A microplate of 127.76 x 85.48 mm, with corners of R1.6 or more, drops by its own weight into a nest on a moving tray, and this fence forms the nest's left end and the adjoining parts of its front and rear. From the middle of the nest's floor (x back, y left), its walls must stand at x ±43.1 and y 64.2 mm, and a sprung pusher presses the plate into the front left corner. The fence stands on a flat tray and 4 mm frame that end at x -49.5 and y 72.5, leaves room for fingers in front up to y 35 and at the rear up to y 22, for 5 mm screw heads centred on x 53.5 and for nozzles that come down to 16 mm above the floor, and bears 50 N by hand and wiping with 70% ethanol; 300 are needed a year.

One U-shaped piece holds three walls of the nest, so their 86.2 mm spacing comes from one milling set-up. It gives the plate 0.7 mm of play across, and a 0.8 mm bevel leads it in. Black acetal is slippery enough for a light plate to slide down, and stands water and ethanol.

A 4 mm cutter would leave R2 in the inner corners, and a plate with R1.6 would touch the curve first. Both corners are relieved with a 4 mm circle that cuts past the walls.

The arms are 6.4 and 6.9 mm wide and 6.5 mm high, and end clear of the fingers. The rear arm runs 12 mm past its screw: 50 N at its end gives 50 x 12 x 6 / (6.5 x 6.9²) = 12 MPa, against about 60 at yield. Three 1.7 mm pilot holes enter from below and stop 1.4 mm under the top, so no liquid collects in them.

CAD program (build123d, mm):

```python
"""Far fence."""

from build123d import *

UP = (0, 0, 1)
DOWN = (0, 0, -1)
CUT = Mode.SUBTRACT
pilot_d = 1.7  # for 2.2 tapping screws
nest = (86.2, 128.4)
tray_x = (-49.5, 57)
tray_half = 72.5
tray_t = 1
frame_t = 4
grip_notch, grip_window = (12, 23, 35), (37.5, 49.5, -17, 22)
fence_h, fence_back, lead_in = 6.5, 50, 0.8
under = -tray_t - frame_t
fence_screws = {"far": [(-46.3, 46), (0, 68.3), (46.5, 34)], "near": [(-46.3, -44), (-12, -68.3)], "rear": [(46.5, -21), (46.5, -33)]}


def at(point, out=UP, across=None):
    """The place at a point whose z axis points out."""
    return Plane(origin=point, x_dir=across, z_dir=out).location


def holes(places, d, deep, home=Location()):
    """Holes that go in against each place's z axis; home is where the piece stands among those places."""
    add([Solid.make_cylinder(d / 2, deep, Plane(home.inverse() * p).offset(-deep)) for p in places], mode=CUT)


def fence_places(*names):
    return [at((x, y, under), DOWN) for name in names or fence_screws for x, y in fence_screws[name]]


def fence(name, outline, relieved=()):
    with BuildPart() as piece:
        with BuildSketch() as plan:
            Polygon(*outline, align=None)
            if relieved:
                with Locations(*relieved):
                    Circle(2, mode=CUT)
        extrude(amount=fence_h)
        chamfer(piece.edges().group_by(Axis.Z)[-1], lead_in)
        holes(fence_places(name), pilot_d, 10.1)
    return piece.part


x, y, end = nest[0] / 2, nest[1] / 2, grip_notch[2] + 3

result = fence("far", [(tray_x[0], end), (-x, end), (-x, y), (x, y), (x, grip_window[3]), (fence_back, grip_window[3]),
                     (fence_back, tray_half), (tray_x[0], tray_half)], [(1 - x, y - 1), (x - 1, y - 1)])
```
